Each load wheel of a rail-hung robot runs on a fixed axle, held at one end only. This part carries that axle above the bogie's base. Heights are from the base's top face, distances from the rail's centre plane.

- Axle: 10 mm, at height 37.8. A 14.5 mm spacer bears against this part at 32 mm; a washer and lock nut clamp it from outside.
- Wheel load, at 17 mm: 1 kN upward at worst, or 830 N along the rail when the wheel strikes a buffer.
- Base: two M5 screws come up from below at 38 mm, 20 mm apart along the rail, and stand 10 mm proud.
- Room: 32 to 47 mm from the centre plane. Along the rail, a roller stands 19 mm before and behind the axle's line, near the base. Its eccentric hub, turned to set it against the rail, brings it up to 0.8 mm nearer.
- At one wheel, an M8 × 1 read head faces a magnetic ring, 19.5 mm below the axle.
- Damp air. 240 a year, all alike.

The wheel pulls the cheek upward and also bends it outward, so thickness matters most. I mill it from 6061 as a flat piece, 12 mm thick and 36 mm wide, with 13 mm top corners round the axle. That width leaves about 1 mm to the roller on each side, but only 0.2 mm once its hub is turned by a quarter. So the cheek must be centred between the rollers before its screws are tightened.

The load acts 21 mm from the middle of the thickness: 1000 × 21 = 21 N m. Across the reamed axle bore 26 mm of width remain, which gives about 34 MPa in bending and 3 MPa in tension.

The foot tends to tip about its outer edge, 27 mm from the load and 6 mm from the screws. They share 1000 × 27 / 6 = 4.5 kN, or 2.3 kN for each M5, which 10 mm of thread in aluminium holds. The push along the rail pulls on them less. The threads are 12 mm deep, so the screws don't bottom.

Every cheek has the M8 × 1 thread for the read head, so all four are one part.

The part in CadQuery (millimetres):

```python
"""Bogie cheek, drawn lying flat: x runs along the rail, y up from the base's top face, and z outward from the face at 32 mm.
So UP points outward here, and AFT upward."""

import cadquery as cq

RAIL_Z = 630
FLANGE = 8
BASE_Z = 594
BASE_H = 32
BASE_TOP = BASE_Z + BASE_H
CHEEK_T = 12
CHEEK_Y = 18
CHEEK_R = 13
CHEEK_SCREW_Y = 10
TYRE_SET = 0.2  # what a tyre gives under its load
WHEEL_D = 52
AXLE_Z = RAIL_Z + FLANGE + WHEEL_D / 2 - TYRE_SET
AXLE_D = 10
ODOMETER = (0, -19.5)  # from the axle
PITCH = {3: 0.5, 4: 0.7, 5: 0.8, 6: 1, 8: 1.25, 10: 1.5, 12: 1.75, 16: 2}


def tapped(size, depth):
    """A blind thread of that depth, along y from the origin; it is drilled three pitches deeper."""
    pitch = PITCH[size]
    major, r = size / 2, round(size - pitch + 0.001, 1) / 2
    drill_depth = depth + 3 * pitch
    return (
        cq.Workplane("XY")
        .polyline([(0, 0), (major, 0), (major, depth), (r, depth), (r, drill_depth), (0, drill_depth + 0.6 * r)])
        .close()
        .revolve(360, (0, 0), (0, 1))
    )


AXLE_UP = AXLE_Z - BASE_TOP

part = (
    cq.Workplane("XY")
    .box(2 * CHEEK_Y, AXLE_UP + CHEEK_R, CHEEK_T, centered=(True, False, False))
    .faces(">Y").edges("|Z").fillet(CHEEK_R)
    .faces(">Z").workplane(origin=(0, 0, 0))
    .pushPoints([(0, AXLE_UP)]).hole(AXLE_D)
    .pushPoints([(ODOMETER[0], AXLE_UP + ODOMETER[1])]).hole(8)
)

for x in (-CHEEK_SCREW_Y, CHEEK_SCREW_Y):
    part = part.cut(tapped(5, 12).translate((x, 0, CHEEK_T / 2)))

result = part
```
